- Holds a 40 W lamp beside a camera housing; tilts 25° each way by hand. 120 a year.
- Datum: tilt axis at the lamp's middle; x right, y rearward, z up, in mm.
- Housing wall: x = −43. A 28 mm rubber washer fills a 1.7 gap. A groove, 9 wide and 2.8 deep, at radius 22, centred 11° rearward of straight down, limits tilt.
- Pivot: hollow 16 mm stud along x, head 19 across flats, 3 high; it brings three wires.
- Heat sink: 60 × 25 × 56 (x, y, z), front at y = −8, with a 54 mm LED on it. Fan: 60 square behind it. M3 screws on a 50 square run through all.
- Driver board: 58 × 33 at z = −46, holes at x = ±25, y = −2.5 and 22.5; wires go to LED, fan and a thermistor on the sink.
- Separate covers: 2 mm thick under the driver's room at z = −48, on four M3 screws through the board; 1 mm thick over the leg's wire way at x = −31, bonded in all round, over the leads. A bush filled with sealant, at x = −13, z = −36, takes the LED's wires through the front wall.
- Rain; 100 N rearward on the front, at x = 30.

Hot air, water and wires each need their own way, so the body has two rooms. The upper chamber takes the sink with 0.5 mm at each end. Eight louvres, 5 × 19 mm, let the fan's air out on the side away from the housing.

The lower room holds the driver under a ceiling that is 3.7 mm thick below the chamber and 1.5 mm behind it, on four posts with inserts. A wire way in the leg joins it to the pivot, and a groove brings in the thermistor's lead. A 5 × 3 mm notch at the inner front corner drains the room when the lamp looks down.

A hexagon pocket keeps the stud from turning and leaves 3.8 mm of wall under its head. The branch gives 100 N × 71 mm = 7.1 N m at the pad, about 510 N of pull over its 14 mm radius, or 2 MPa of shear round the head. An 8 mm pin enters the groove by 2 mm.

Printing PA12 powder makes both rooms and the ducts in one piece. The driver's room stays open below, and the wire way toward the wet chamber, until their covers are on.

The part in build123d (millimetres):

```python
"""Right lamp body."""

import math
from build123d import *

HALF_W = 82
LAMP_X = 125
BODY_X, BODY_Z, BODY_FRONT, BOX_BOTTOM, BOX_REAR, BOX_WALL, CEILING = 34, 30.5, -11, -48, 33, 2.5, -32
LOUVRES, LOUVRE_PITCH, LOUVRE_W, LOUVRE_L = 8, 6.6, 5, 19
SINK_L = 60
SINK_W = 56
SINK_H = 25
SINK_Y = BODY_FRONT + 3
FAN_Y = SINK_Y + SINK_H
FAN_HOLES = [(i * 25, j * 25) for i in (-1, 1) for j in (-1, 1)]  # 60 mm fan: holes on a square of 50
LED_D = 54
PAD_D, PAD_X, LEG_L, LEG_W, LEG_LEAN = 28, LAMP_X - HALF_W - 1.7, 36, 16, 11
WAY_W, WAY_X, LEG_COVER_T = 11, 37, 1  # the wire way in the leg passes a plug
STOP_R = 22
STOP_D = 8
STOP_L = 3.7
STUD_D = 16
STUD_AF = 19
STUD_X = 37.5
COVER_BOSS = 2.2
BUSH_X = -13
BUSH_Z = -36
FAN_WAY_W, FAN_WAY_H, FAN_WAY_Z = 5, 3, -40  # the fan's lead is laid in from below
WEEP_X, WEEP_Y, WEEP_W, WEEP_H = 31, -8, 5, 3  # drains the driver box of a lamp that looks down, at the front corner next to the housing
THERMISTOR_Z, GROOVE_Y, GROOVE_W, GROOVE_DEPTH = -17.5, 6, 2.4, 2.2  # the thermistor's lead lies in a groove of the chamber's wall
DRIVER_Y = 10
DRIVER_Z = BOX_BOTTOM + COVER_BOSS
DRIVER_HOLES = [(i * 25, j * 12.5) for i in (-1, 1) for j in (-1, 1)]
DRIVER_PLUGS = {"supply": (0, 12.5), "led": (-20, -1.5), "fan": (-14, 12.5), "thermistor": (14, 12.5)}
BOARD_T = 1.6
BASE = (Align.CENTER, Align.CENTER, Align.MIN)
HANG = (Align.CENTER, Align.CENTER, Align.MAX)
INWARD = (Align.CENTER, Align.MAX, Align.CENTER)
LEAD_IN = 0.5


def across(y):
    """A sketch plane across the lamp at y: its x is x, its y is z, and it faces forward."""
    return Plane.XZ.offset(-y)


def lean(radius, degrees):
    """A point below a lamp's pivot, leaning to the rear."""
    return radius * math.sin(math.radians(degrees)), -radius * math.cos(math.radians(degrees))


def bore(d, depth):
    """A hole along z, with a lead-in at its mouth."""
    with BuildPart() as part:
        Cylinder(d / 2, depth, align=BASE)
        Cone(d / 2 + LEAD_IN, d / 2, LEAD_IN, align=BASE)
    return part.part


def box_plan(z, front_corner, inset=0.0):
    """The outline of a lamp's driver box at height z, with bevelled corners."""
    x, front, rear, a, b = BODY_X - inset, BODY_FRONT + inset, BOX_REAR - inset, front_corner - 0.6 * inset, 8 - 0.6 * inset
    with BuildSketch(Plane.XY.offset(z)) as plan:
        Polygon((-x, front + a), (a - x, front), (x - a, front), (x, front + a), (x, rear - b), (x - b, rear), (b - x, rear), (-x, rear - b), align=None)
    return plan.sketch


CHAMBER_X, CHAMBER_Z = SINK_L / 2 + 0.5, SINK_W / 2 + 0.3


def leg_cover_outline(play=0.0):
    """The outline of the leg cover, seen along x: it closes the opening between the wet chamber and the wire way."""
    with BuildSketch() as outline:
        Circle(PAD_D / 2 - 1.5 - play)
        SlotCenterPoint(lean(LEG_L / 2, LEG_LEAN), (0, 0), LEG_W - 2 - 2 * play)
        with Locations((play - STUD_AF / 2 - 0.25, play - CHAMBER_Z)):
            Rectangle(2 * PAD_D, 2 * PAD_D, align=Align.MIN, mode=Mode.INTERSECT)
    return outline.sketch


s = -1

chamber, way_in = CHAMBER_X, CHAMBER_X + LEG_COVER_T
with BuildPart() as part:
    with BuildSketch(Plane.XY.offset(-BODY_Z)) as shroud:
        with Locations((0, (BODY_FRONT + FAN_Y) / 2)):
            Rectangle(2 * BODY_X, FAN_Y - BODY_FRONT)
        chamfer(shroud.vertices().group_by(Axis.Y)[0], 2)
    extrude(amount=2 * BODY_Z)
    fillet(part.edges().filter_by(Axis.Y).group_by(Axis.Z)[-1], 3.5)
    loft([box_plan(-BODY_Z, 2), box_plan(BOX_BOTTOM, 6)], ruled=True)
    with Locations((-s * BODY_X, BODY_FRONT + 3.5, -BODY_Z)):
        Box(2, 3, 13, align=BASE)
    # pivot pad with its wire leg and stop pin
    with BuildSketch(Plane.YZ.offset(s * chamber)):
        Circle(PAD_D / 2)
        SlotCenterPoint(lean(LEG_L / 2, LEG_LEAN), (0, 0), LEG_W)
    extrude(amount=s * (PAD_X - chamber))
    with Locations((s * PAD_X, *lean(STOP_R, LEG_LEAN))):
        Cylinder(STOP_D / 2, STOP_L, rotation=(0, s * 90, 0), align=BASE)
    # chamber for the heat sink, LED window and louvres
    with Locations((0, SINK_Y + SINK_H / 2, 0)):
        Box(2 * chamber, SINK_H, 2 * CHAMBER_Z, mode=Mode.SUBTRACT)
        with Locations([(-s * BODY_X, 0.5, (k - (LOUVRES - 1) / 2) * LOUVRE_PITCH) for k in range(LOUVRES)]):
            Box(2 * (BODY_X - chamber), LOUVRE_L, LOUVRE_W, mode=Mode.SUBTRACT)
    with Locations([(-s * BODY_X, BODY_FRONT + 4.3, j * 10) for j in (-1, 1)]):
        Cylinder(1, 3, rotation=(0, 90, 0), mode=Mode.SUBTRACT)  # pinholes in the louvres' front bar
    with BuildSketch(across(FAN_Y)):
        Rectangle(2 * (chamber + LEAD_IN), 2 * (CHAMBER_Z + LEAD_IN))
    extrude(amount=LEAD_IN, taper=45, mode=Mode.SUBTRACT)
    with BuildSketch(across(SINK_Y)):
        Circle(LED_D / 2 + 0.5)
        with Locations(FAN_HOLES):
            Circle(3.4 / 2)
    extrude(amount=SINK_Y - BODY_FRONT, mode=Mode.SUBTRACT)
    # driver room, posts and wire ways
    loft([box_plan(CEILING, 2.5, BOX_WALL), box_plan(BOX_BOTTOM, 6, BOX_WALL)], ruled=True, mode=Mode.SUBTRACT)
    with Locations([(x, DRIVER_Y + y, DRIVER_Z + BOARD_T) for x, y in DRIVER_HOLES]):
        Cylinder(3.6, CEILING - DRIVER_Z - BOARD_T, align=BASE)
        add(bore(4, 6), mode=Mode.SUBTRACT)  # inserts M3
    with BuildSketch(Plane.YZ.offset(s * chamber)):
        RegularPolygon(STUD_AF / 2 + 0.25, 6, major_radius=False, rotation=30)
    extrude(amount=s * (STUD_X - chamber), mode=Mode.SUBTRACT)
    with BuildSketch(Plane.YZ.offset(s * way_in)):
        SlotCenterPoint(lean(LEG_L / 2, LEG_LEAN), (0, 0), WAY_W)
    extrude(amount=s * (WAY_X - way_in), mode=Mode.SUBTRACT)
    with Locations((s * way_in, lean(LEG_L, LEG_LEAN)[0], CEILING)):
        Box(6, WAY_W, 8, align=HANG, mode=Mode.SUBTRACT)
    extrude(Plane.YZ.offset(s * way_in) * leg_cover_outline(), 7, dir=(-s, 0, 0), mode=Mode.SUBTRACT)
    with Locations((s * (chamber + GROOVE_DEPTH / 2), FAN_Y, THERMISTOR_Z)):
        Box(GROOVE_DEPTH, FAN_Y - GROOVE_Y, GROOVE_W, align=INWARD, mode=Mode.SUBTRACT)  # from the wire way, under the leg cover, out at the rear
    Cylinder(STUD_D / 2 + 0.2, PAD_X, rotation=(0, s * 90, 0), align=BASE, mode=Mode.SUBTRACT)
    with Locations((BUSH_X, BODY_FRONT, BUSH_Z)):
        Box(16, 2 * BOX_WALL, 6, mode=Mode.SUBTRACT)
    with Locations((DRIVER_PLUGS["fan"][0], BOX_REAR, BOX_BOTTOM)):
        Box(FAN_WAY_W, 2 * BOX_WALL + 2, FAN_WAY_Z + FAN_WAY_H / 2 - BOX_BOTTOM, align=BASE, mode=Mode.SUBTRACT)
    with Locations((s * WEEP_X, WEEP_Y, BOX_BOTTOM)):
        Box(WEEP_W, 2 * BOX_WALL + 2, WEEP_H, rotation=(0, 0, s * 45), align=BASE, mode=Mode.SUBTRACT)

result = part.part
```
